A 2.6 kg indoor robot rests partly on a swivelling caster and has a second one as a safety catch; each needs a roller, two a year in all. The roller turns on a fixed 3 mm steel pin that sits 9 mm above the floor and 9 mm behind the swivel axis, in a fork slot 9.6 mm wide whose roof is 18.5 mm above the floor. The safety catch is the same caster set 5 mm higher, clear of the floor. The roller carries up to 15 N on smooth hard floors at about 0.2 m/s, and must swivel easily when the robot turns on the spot.

The pin's height sets the diameter at 18 mm, which leaves 0.5 mm under the fork's roof. A width of 9 mm leaves 0.3 mm on each side in the slot.

A flat 9 mm tread would scrub at its edges whenever the caster swivels. I crown it instead: the middle 3 mm is cylindrical, and each side falls by 1 mm over 3 mm. Only the narrow band touches a flat floor.

Acetal runs dry on steel, so the roller needs no bush. The pressure on the pin is 15 / (3 × 9) = 0.56 MPa, which is low. The bore is reamed to 3.1 mm for free running. Turning gives the round tread and the bore on one axis, and the second side of the crown follows from the other end.

CAD program (CadQuery, mm):

```python
"""Caster roller. Crowned, so that it scrubs little when the caster swivels. The pin's axis is z, and one side of the roller lies at z = 0."""

import cadquery as cq

ROLLER_D = 18
ROLLER_W = 9
ROLLER_CROWN = (1, 3)
ROLLER_BORE = 3.1

r, (drop, slope) = ROLLER_D / 2, ROLLER_CROWN
lead = 0.2

roller = (
    cq.Workplane("XZ")
    .polyline([(0, 0), (r - drop, 0), (r, slope), (r, ROLLER_W - slope), (r - drop, ROLLER_W), (0, ROLLER_W)])
    .close()
    .revolve(360, (0, 0), (0, 1))
)

# A bore with a lead-in chamfer at its mouth.
roller = (
    roller.faces(">Z")
    .workplane(origin=(0, 0, ROLLER_W))
    .cskHole(ROLLER_BORE, ROLLER_BORE + 2 * lead, 90)
)

result = roller
```
